A laminate disc keeps welding current off a robot. Under it comes your piece, which carries the torch's bracket. Once a torch has been changed, it must point where it did before.

Coordinates are from the disc's axis.
- Above, the laminate: 78 mm across, bore 30 mm, M5 threads 10 mm deep on a 60 mm circle at 45°, 135° and so on, and one 4 mm dowel hole 32 mm out at 22.5°. No metal may rise more than 3 mm into the bore.
- Below, the bracket: 30 mm wide, centred on y = 0, with M6 threads at x -24 and x -8, 11 mm deep. It has a 4 mm dowel hole at x -2, y -9 and a dowel slot at x -30, y 9.

The bracket is fitted first, and the laminate's screws must then still be reachable from below. The wrist can twist the joint with 57 N m. Hot, with spatter. 200 a year.

Screws come from both sides, and all heads must vanish. In a 14 mm thick disc the M6 heads sink from above and the M5 heads from below, each with 7 mm of metal under it. No M6 head comes above the top face, so the laminate's insulation isn't shortened.

The M5 counterbores begin 16.2 mm from the centre line, 1.2 mm outside the bracket, so a key reaches them with the bracket in place.

Four M5 screws at 4 N m clamp with about 4 kN each. At 30 mm radius with a friction of 0.15 they hold 72 N m, against 57. The laminate's dowel therefore only sets the position. The bracket's two M6 screws sit too close together to hold 57 N m, so its two dowels, 33 mm apart, carry up to 57 / 0.033 m = 1.7 kN each. All three are pressed into blind reamed holes. A 29.92 mm spigot, 3 mm high, centres the disc.

It is turned from 6061, 76 mm across, then drilled.

The part in FreeCAD (millimetres):

```python
"""Torch hub."""

import math
import FreeCAD as App
import Part
from FreeCAD import Vector

CLEAR = {5: 5.5, 6: 6.6}
COUNTERBORE = {5: 10, 6: 11}
SLIP = 0.04
INSULATOR = 78
INSULATOR_CIRCLE = 60
TORCH_HUB = 14
TORCH_DOWEL = (4, 12)
INSULATOR_DOWEL_AT = (32, 22.5)
BRACKET_SCREWS = (-24, -8)
BRACKET_DOWELS = ((-30, 9), (-2, -9))
UP, DOWN = Vector(0, 0, 1), Vector(0, 0, -1)


def polar(radius, angle, z=0):
    return Vector(radius * math.cos(math.radians(angle)), radius * math.sin(math.radians(angle)), z)


def turn(*corners):
    """Revolves corners (radius, z) about the z axis."""
    points = [Vector(r, 0, z) for r, z in corners]
    face = Part.Face(Part.makePolygon(points + points[:1]))
    return face.revolve(Vector(0, 0, 0), UP, 360)


def clearance(at, way, d, depth, sunk):
    hole = Part.makeCylinder(CLEAR[d] / 2, depth, at, way)
    return hole.fuse(Part.makeCylinder(COUNTERBORE[d] / 2, sunk, at, way))


def torch_dowel_hole(at, way):
    return Part.makeCylinder(TORCH_DOWEL[0] / 2, TORCH_DOWEL[1] / 2 + 1, at, way)


def torch_hub_holes():
    holes = [clearance(polar(INSULATOR_CIRCLE / 2, 45 + 90 * k), UP, 5, TORCH_HUB, sunk=7) for k in range(4)]
    holes += [torch_dowel_hole(Vector(x, y, 0), UP) for x, y in BRACKET_DOWELS]
    holes.append(torch_dowel_hole(polar(*INSULATOR_DOWEL_AT, TORCH_HUB), DOWN))
    for x, top in zip(BRACKET_SCREWS, (TORCH_HUB, TORCH_HUB + 3)):
        holes.append(clearance(Vector(x, 0, top), DOWN, 6, top, sunk=top - 7))
    return holes


def make_torch_hub():
    rim = INSULATOR / 2 - 1
    boss = 15 - SLIP
    top = TORCH_HUB + 3
    hub = turn(
        (0, 0),
        (rim - 0.8, 0), (rim, 0.8),
        (rim, TORCH_HUB - 0.5), (rim - 0.5, TORCH_HUB),
        (boss, TORCH_HUB),
        (boss, top - 0.5), (boss - 0.5, top),
        (0, top),
    )
    for hole in torch_hub_holes():
        hub = hub.cut(hole)
    return hub.removeSplitter()


result = make_torch_hub()
Part.show(result)
```
